An aluminium vacuum manifold, 30 x 30 x 114 mm, must be screwed to the flat top of a steel vacuum tank on a slab lifter without any hole through the tank's 6 mm wall. Design the seat between them. Measured from the manifold's centre, its two M4 x 30 screws pass down 17.5 mm to the left and right, both 9 mm toward the front, and their heads are sunk 5 mm into its top. The tank's flat is 96 mm deep, and the manifold's centre lies 23 mm behind its front edge. One is needed per lifter, 100 a year; hoses tug at the manifold in use.

Any thread cut into the tank is a possible leak, so the threads go into a separate plate that is welded on. It is mild steel like the tank, laser-cut to 60 x 36 mm with 3 mm corners.

Thickness follows from the screws. Under their sunk heads 25 mm of manifold remains, so a 30 mm screw enters the plate by 5 mm. At 6 mm thick it gives seven turns of M4 and keeps the tip 1 mm off the tank.

The two holes are tapped right through before welding. A blind thread would be shorter in the same plate, and a drill used after welding would reach the tank's wall. At 36 mm deep the plate shows 3 mm in front of and behind the manifold, which makes the seat easy to line up.

The part in build123d (millimetres):

```python
"""Manifold pad."""

import math
from collections import namedtuple
from build123d import *

Z = Vector(0, 0, 1)
SIDES = (-1, 1)
sin, cos, tan = (lambda a, f=f: f(math.radians(a)) for f in (math.sin, math.cos, math.tan))
Thread = namedtuple("Thread", "d pitch drill")
M4 = Thread(4, 0.7, 3.3)
MANIFOLD_SCREWS = 17.5
MANIFOLD_SCREW_Y = -9
MANIFOLD_PAD = (60, 36, 6)
Drilled = namedtuple("Drilled", "at along d depth thread thread_depth", defaults=(None, 0))


def tapped(at, along, thread, thread_depth, depth=None):
    return Drilled(at, along, thread.drill, depth or thread_depth + 3 * thread.pitch, thread, thread_depth)


def tapped_wall(at, along, thread, wall):
    return tapped(at, along, thread, wall + 2.5 * thread.pitch)


MANIFOLD_PAD_HOLES = [tapped_wall((side * MANIFOLD_SCREWS, MANIFOLD_SCREW_Y, MANIFOLD_PAD[2]), -Z, M4, MANIFOLD_PAD[2]) for side in SIDES]


def drill(holes):
    """Holes that end in the drill's point of 118 degrees, with their threads at the major diameter."""
    for hole in holes:
        r, mouth = hole.d / 2, (hole.thread.d if hole.thread else hole.d) / 2
        steps = [(mouth, hole.thread_depth), (r, hole.thread_depth)] if hole.thread else []
        section = half_section((0, 0), (mouth, 0), *steps, (r, hole.depth), (0, hole.depth + r / tan(59)))
        revolve(Plane(hole.at, z_dir=hole.along) * section, Axis(hole.at, hole.along), mode=Mode.SUBTRACT)


def outline(*corners, plane=Plane.XY):
    with BuildSketch(plane) as sketch:
        with BuildLine():
            Polyline(*corners, close=True)
        make_face()
    return sketch.sketch


def half_section(*corners):
    """(radius, z) corners, to be turned about z."""
    return outline(*corners, plane=Plane.XZ)


with BuildPart() as pad:
    with BuildSketch():
        RectangleRounded(*MANIFOLD_PAD[:2], 3)
    extrude(amount=MANIFOLD_PAD[2])
    drill(MANIFOLD_PAD_HOLES)

result = pad.part
```
